Design the top tread of a small boarding ladder on the side of a wooden model's cab. The datum is the back edge of the slots that hold it; distances run outward from the cab.

1. Two ladder rails, each 2.5 mm thick, stand with their inner faces 15 mm apart.
2. Each has a slot reaching from 0 to 2.5 mm outward and 2.6 mm high.
3. At this level the rails' outer edges lean, and reach 7.5 mm outward at most.
4. The cab's skin comes as near as 2.2 mm behind the datum.
5. Seen from outside, the tread's front edge should run on across part of each rail.
6. It bears no more than a fingertip, about 2 N.
7. It is held between the rails as they are glued together.
8. Quantity: 20,000 a year.

A tread held by two slots is a flat plate with a tab at each end, here laser-cut from 2.5 mm plywood. The tabs are 2.58 wide, to grip in the 2.5 slots while the second rail goes on.

The plate is 15 wide, so its ends butt against both rails and set their spacing. It runs from 1.4 behind the datum, which leaves about 0.8 to the cab's skin, to 9.6 in front.

From 7.6 outward it widens to 18. This nose covers 1.5 of each rail's 2.5 thickness, so the front edge reads as one line across the ladder. It starts 0.1 beyond the rails' furthest point, so it does not push the tabs out of their slots.

CAD program (CadQuery, mm):

```python
"""Top step."""

import cadquery as cq

T = 2.5  # the kit's plywood, sanded to within 0.1 and printed before it is cut
GRIP = 0.08  # each tab is so much wider than its slot is long: it grips on cut edges, whatever the sheet's thickness
LEAD_IN = 0.3
CAB_REAR = -49
LADDER_YS = (-69, CAB_REAR - T)
STEP_TAB = 2.5
STEP_BACK = 1.4
STEP_LAP = 1.5
TOP_STEP_NOSE = (7.6, 9.6)

STEP_SPAN = LADDER_YS[1] - LADDER_YS[0] - T


def block(x0, x1, y0, y1):
    return cq.Workplane("XY").moveTo((x0 + x1) / 2, (y0 + y1) / 2).rect(x1 - x0, y1 - y0).extrude(T)


def tab(x, y, width, length=T):
    """A tab with lead-in chamfers that grips in a slot of that width, standing out toward +y from an edge at y."""
    a, b = x - (width + GRIP) / 2, x + (width + GRIP) / 2
    corners = [
        (a, y - LEAD_IN),
        (b, y - LEAD_IN),
        (b, y + length - LEAD_IN),
        (b - LEAD_IN, y + length),
        (a + LEAD_IN, y + length),
        (a, y + length - LEAD_IN),
    ]
    return cq.Workplane("XY").polyline(corners).close().extrude(T)


nose = TOP_STEP_NOSE
nose_end = STEP_SPAN / 2 + STEP_LAP
side_tab = tab(STEP_TAB / 2, STEP_SPAN / 2, STEP_TAB)

result = (
    block(-STEP_BACK, nose[1], -STEP_SPAN / 2, STEP_SPAN / 2)
    .union(block(*nose, -nose_end, nose_end))
    .union(side_tab)
    .union(side_tab.mirror("XZ"))
)
```
